Core and coils of an oil-filled transformer, an estimated 650 kg together, are lowered into the tank by four slings. Each sling's shackle needs a lug to hold on to.

The lugs stand on two mild-steel straps across the top of the core, two on each. A strap is 50 mm wide and 10 mm thick. From its middle, a lug is centred 62 mm along. It must leave room for the washers of an M12 bolt at the middle and an M12 tie rod at 113 mm, both 29 mm across. The middle bolt may stand 3 mm off either way. Beside one lug on each strap, toward the coils, rises an upright of the tap changer: it stands from 63 to 83 mm along, and 30 mm from the strap's centreline. The shackles have 19 mm pins, which lie across the strap, and 27 mm jaws.

Slings are never equally long, so let any two lugs bear everything: 650 × 9.81 / 2 = 3,190 N upward on each. The slings may lean 30° across the strap, which adds 3,190 × tan 30° = 1,840 N sideways.

The lugs stay in the hot oil for good. Make 1,200 a year.

Sideways pull governs this lug. Taken at the top of the hole, 39 mm up, it bends the foot with 1,840 × 39 / (42 × 10² / 6) = 103 MPa. The upward pull adds only 3,190 / 420 = 8 MPa. Mild steel S235 carries that with more than twice in hand, and welds readily to the strap.

So the lug is a plain tab, laser-cut from 10 mm plate. Its 42 mm foot runs along the strap. That puts the hole's axis across it, as the shackle's pin needs.

The hole is 22 mm, 3 mm over the pin, with its centre 28 mm up. Above and beside it 10 mm of steel remain. The top corners are rounded to 19 mm, so that the shackle's bow can swing over them. Paint protects the steel until the tank is filled.

At 62 mm from the strap's middle, the two lugs beside the uprights would have no room for their shackles. A sling that leans toward the coils draws the shackle over until its jaw meets the lug. Its ear, some 16 mm thick and 38 mm across, then reaches 17 + 16 = 33 mm from the lug's face, and the upright leaves only 25 mm.

So the strap's designer is asked to place the lugs at 40 mm, where the ear ends at 59 mm and passes the upright. The lug is drawn to suit: its foot begins 19 mm from the strap's middle, and the middle bolt's washer reaches 17.5 mm at worst. A 52 mm foot would begin at 14 mm, in the washer's way. As no weld fits between foot and washer, the lug is welded along its two long sides only.

The strap's designer is also asked for a strap 15 mm thick, as the lugs then pull 73 mm from the tie rods that hold it down. Whether one lug bears 3,190 N or both bear half, a 10 mm strap bends at the middle bolt's 18 mm hole with 1,595 × 73 / ((50 − 18) × 10² / 6) = 218 MPa, if the tie rods' nuts don't stiffen its ends. That is too near the steel's 235 MPa. The thicker strap brings it down to 97 MPa, and needs a middle bolt 5 mm longer; the tie rods are long enough. Until the strap has both changes, no lug may be welded to it.

The model, in build123d:

```python
"""Core lug. Four take the shackles that lift core and coils, 650 kg, into the tank.

The origin is in the middle of the lug's foot, on top of the strap; x runs along the strap.
"""

from build123d import *

XP = (1, 0, 0)
YP = (0, 1, 0)
UP = (0, 0, 1)
DOWN = (0, 0, -1)
CORE_LUG_T = 10
CORE_LUG_W = 42  # centred 40 from the strap's middle, it clears the middle bolt's washer
CORE_LUG_H = 49
CORE_LUG_HOLE = 22


def outline(corners, plane=Plane.XY):
    """A polygon of (u, v) or (u, v, corner radius)."""
    points = [c[:2] for c in corners]
    if sum(a[0] * b[1] - a[1] * b[0] for a, b in zip(points, points[1:] + points[:1])) < 0:
        points.reverse()
    with BuildSketch(plane) as sketch:
        Polygon(*points, align=None)
        for corner in corners:
            if len(corner) > 2 and corner[2]:
                fillet(sketch.vertices().sort_by_distance((*corner[:2], 0))[0], corner[2])
    return sketch.sketch


def aim(point, way=UP, turn=0):
    """A piece's place with its z along way; where way is level, its y points up."""
    across = XP if way in (UP, DOWN) else Vector(UP).cross(Vector(way))
    return Plane(point, x_dir=across, z_dir=way).location * Rot(Z=turn)


w = CORE_LUG_W / 2
with BuildPart() as lug:
    extrude(outline([(-w, 0), (w, 0), (w, CORE_LUG_H, w - 2), (-w, CORE_LUG_H, w - 2)], Plane.XZ), CORE_LUG_T / 2, both=True)
    with Locations(aim((0, 0, CORE_LUG_H - w), YP)):
        Hole(CORE_LUG_HOLE / 2)

result = lug.part
```
